The left foot of a rolling toy robot has a shell in two halves; this is the outer one, 100,000 a year. The datum is the floor under the ankle axis, on the foot's middle plane. Two wheels, 26 mm across and 8 mm wide, stand on that plane at 10 mm behind and 34 mm ahead, with axles 13 mm up. A gearbox reaches 22.8 mm outward and hangs to 1.9 mm above the floor. Its 2 mm plate, 4.5 mm outward, has two 4.6 mm eyes: 52.1 mm ahead and 11 mm up, and 24.3 mm behind and 24 mm up. The inner half comes against them with tubes for 2 mm screws. The shin, 25 mm to its outer side, swings 8.9° and 8° in the foot about an axis 34 mm up. When the robot tips, the foot must catch it ahead of and behind the wheels. The toe may be pressed with 70 N.

Catching a tipping robot calls for contact as far out as the foot allows. Two skids, 9 mm wide, stand under toe and heel, 2 mm and 1.4 mm above the floor. Both are ramped, so they ride over the edge of a thin mat.

The shell is ABS, 1.5 mm thick, and opens along the foot's middle. The sole has openings 0.8 mm clear of the tyres and a window for the gearbox, which hangs lower than the sole. The top is cut round the shin at both ends of its swing with 0.7 mm to spare. Between them the shin's front corner moves on an arc while the cut runs straight, which takes about 0.2 mm of this, so about 0.5 mm is left there.

Two posts carry the foot on the gearbox. Their 4.4 mm spigots pass through the plate's eyes into the inner half's tubes, so one screw at each end clamps shell, plate and shell together. A press on the toe then goes into the plate and not into the seam.

The part in CadQuery (millimetres):

```python
"""Left foot outer."""

import math
import cadquery as cq

ANKLE_Z = 34
HIP_BACK = 8.9
HIP_AHEAD = 8
LIMB_WALL = 1.5
DRAFT, PIN_DRAFT = 1.2, 0.6
SMALL_D = 2
POST_D, SPIGOT_L = 5.4, 1.2
SMALL_POST_D = 4.4
SOLE_Z = 4
SOLE = [(0, -61.5, SOLE_Z), (14, -61, 4.4), (20.5, -57.5, 4.5), (30, -12, 4.7), (28, 14, 4.7), (21, 26, 4.5), (12, 32, 4.3), (0, 32.4, SOLE_Z), (12, 32, 8), (0, 32.4, 8),
        (20, -52, 20.5), (28.8, -12, 21.5), (27, 12, 21.5), (20, 24, 22), (16, -49, 24), (25, -12, 24.2), (24, 10, 24.2)]
TOE = [(0, -61.3, 4.4), (14, -60.6, 4.8), (13.3, -50.5, 31.5), (0, -51, 31.9), (15.5, -28, 37), (0, -28, 37.5), (23.5, -20, 20), (20, -20, 8), (18, -50, 18)]
HEEL = [(19.5, 23, 28), (11, 29.5, 29.6), (0, 30, 30), (23, 10, 26), (24, 10, 10), (19.5, 25, 10), (11, 31, 10), (15, 10, 29.6)]
TONGUE = [(8.5, -31, 38), (3.5, -40, 35.9), (9.5, -31, 35.8), (4.5, -41, 33.6)]
TOE_SKID = [(-60.5, 5), (-58.5, 2), (-56.5, 2), (-52, 5)]
HEEL_SKID = [(25, 5), (31.8, 1.4), (32.8, 1.4), (33.5, 2.2), (33.5, 5)]  # ramped both ways
FOOT_SCREWS = [(-52.1, 11), (24.3, 24)]
WHEEL_D = 26
WHEEL_W = 8
DRIVE_Y = 10
IDLER_Y = -34
AXLE_Z = WHEEL_D / 2
CASE_FACE = 4.5
CASE_FLOOR = 6.5
COVER_FACE = 19.2
CASE_WINDOW = (-15, 21)


def tan(degrees):
    return math.tan(math.radians(degrees))


def dot(a, b):
    return a[0] * b[0] + a[1] * b[1] + a[2] * b[2]


def facet_planes(corners):
    """The outward normal and distance of every facet of the convex hull."""
    planes = []
    for i, a in enumerate(corners):
        for j, b in enumerate(corners[:i]):
            for c in corners[:j]:
                u, v = [q - p for p, q in zip(a, b)], [q - p for p, q in zip(a, c)]
                n = (u[1] * v[2] - u[2] * v[1], u[2] * v[0] - u[0] * v[2], u[0] * v[1] - u[1] * v[0])
                size = math.sqrt(dot(n, n))
                if size < 1e-6:
                    continue
                n = tuple(k / size for k in n)
                d = dot(n, a)
                over = [dot(n, p) - d for p in corners]
                if min(over) > -1e-7:
                    n, d = tuple(-k for k in n), -d
                elif max(over) > 1e-7:
                    continue
                if all(math.dist(n, m) > 1e-6 for m, _ in planes):
                    planes.append((n, d))
    return planes


def facets(corners, inset=0):
    """The faceted block through these corners, with every facet set in by inset."""
    planes, faces = facet_planes(corners), []
    for n, d in planes:
        on = cq.Plane(origin=tuple(k * (d - inset) for k in n), normal=n)
        outline = [on.toWorldCoords(p).toTuple() for p in ((-900, -900), (900, -900), (900, 900), (-900, 900))]
        for m, e in planes:
            over, kept = [dot(p, m) - e + inset for p in outline], []
            for p, q, s, t in zip(outline, outline[1:] + outline[:1], over, over[1:] + over[:1]):
                if s < 1e-8:
                    kept.append(p)
                if min(s, t) < -1e-8 and max(s, t) > 1e-8:
                    kept.append(tuple(a + (b - a) * s / (s - t) for a, b in zip(p, q)))
            outline = kept
        outline = [p for p, q in zip(outline, outline[1:] + outline[:1]) if math.dist(p, q) > 1e-6]
        if len(outline) > 2:
            wire = cq.Wire.makePolygon([cq.Vector(*p) for p in outline], close=True)
            faces.append(cq.Face.makeFromWires(wire))
    return cq.Workplane(obj=cq.Solid.makeSolid(cq.Shell.makeShell(faces)))


def armour(corners, inset=0):
    """Facets for a half shell, mirrored about the parting at x = 0: every corner is carried down to the parting with draft."""
    (y0, y1), (z0, z1) = [(min(p[k] for p in corners), max(p[k] for p in corners)) for k in (1, 2)]
    apex = 0.35 * min(y1 - y0, z1 - z0) / tan(DRAFT)
    ym, zm = (y0 + y1) / 2, (z0 + z1) / 2
    feet = [(0, ym + (y - ym) / (1 - x / apex), zm + (z - zm) / (1 - x / apex)) for x, y, z in corners]
    own = [p for p in corners if p[0] > 0]
    return facets([*feet, *own, *((-x, y, z) for x, y, z in own)], inset)


def turned(at, *steps):
    """A body of revolution about a line along x through at; each step is (distance along, diameter)."""
    profile = [(steps[0][0], 0), *((s, d / 2) for s, d in steps), (steps[-1][0], 0)]
    return cq.Workplane("XY", origin=at).polyline(profile).close().revolve(360, (0, 0, 0), (1, 0, 0))


def pin(at, d, length, draft=PIN_DRAFT):
    """A round boss or hole that has its diameter at its start, and widens by the draft."""
    return turned(at, (0, d), (length, d + 2 * length * tan(draft)))


def screw_spigot(at, longer):
    """A parallel peg with a lead-in."""
    return turned(at, (-SPIGOT_L, SMALL_POST_D - 0.6), (0.4 - SPIGOT_L, SMALL_POST_D), (1 + longer, SMALL_POST_D))


def screw_pilot(at, depth):
    """A cored hole with a lead-in at its mouth."""
    x, y, z = at
    d, depth = 0.8 * SMALL_D + 0.1, depth + SPIGOT_L
    return turned((x - SPIGOT_L, y, z), (-0.1, d + 0.7), (0.3, d), (depth, d - 2 * depth * tan(PIN_DRAFT)))


def swung(corners, degrees, about=ANKLE_Z):
    c, s = math.cos(math.radians(degrees)), math.sin(math.radians(degrees))
    return [(x, y * c - (z - about) * s, about + y * s + (z - about) * c) for x, y, z in corners]


def foot_form(inset):
    return armour(SOLE, inset).union(armour(TOE, inset)).union(armour(HEEL, inset))


def foot_openings():
    """For the shin to swing in, and for the wheels and the gear case."""
    shin = [(15, -31, 38), (13, -28.5, 48), (15, -31, 33), (22.8, -22, 30), (22.8, -22, 23), (25, -15, 21), (25, -15, 40), (25, 8, 21), (25, 8, 40), (15, 23, 33), (15, 22, 44)]
    swept = [p for a in (-HIP_AHEAD, HIP_BACK) for p in swung(shin, a)]
    half = WHEEL_W / 2 + 0.6
    wheels = [pin((0, y, AXLE_Z), WHEEL_D + 1.6, half, -DRAFT) for y in (DRIVE_Y, IDLER_Y)]
    y0, y1 = CASE_WINDOW
    case = (
        cq.Workplane("YZ")
        .center((y0 + y1) / 2, (SOLE_Z + 4) / 2)
        .rect(y1 - y0, SOLE_Z + 4)
        .extrude(COVER_FACE + 0.5, taper=PIN_DRAFT)
    )
    return [armour(swept, -0.7), *wheels, case]


def foot_half():
    """The outer half of the left foot."""
    # the screws go in from the inner side, and their posts carry the gear case's eyes
    screws = [(CASE_FACE, y, z) for y, z in FOOT_SCREWS]
    eye = CASE_FLOOR - CASE_FACE

    room = foot_form(LIMB_WALL)
    for x, y, z in screws:
        room = room.cut(pin((x + eye, y, z), POST_D, 45))

    half = foot_form(0).union(armour(TONGUE))
    for skid in (TOE_SKID, HEEL_SKID):
        half = half.union(cq.Workplane("YZ").polyline(skid).close().extrude(9, taper=DRAFT))
    half = half.cut(cq.Workplane("YZ").rect(800, 800).extrude(-400)).cut(room)
    for opening in foot_openings():
        half = half.cut(opening)

    for at in screws:
        half = half.union(screw_spigot(at, eye))
    for at in screws:
        half = half.cut(screw_pilot(at, min(14.5 - at[0], 15)))
    return half


result = foot_half()
```
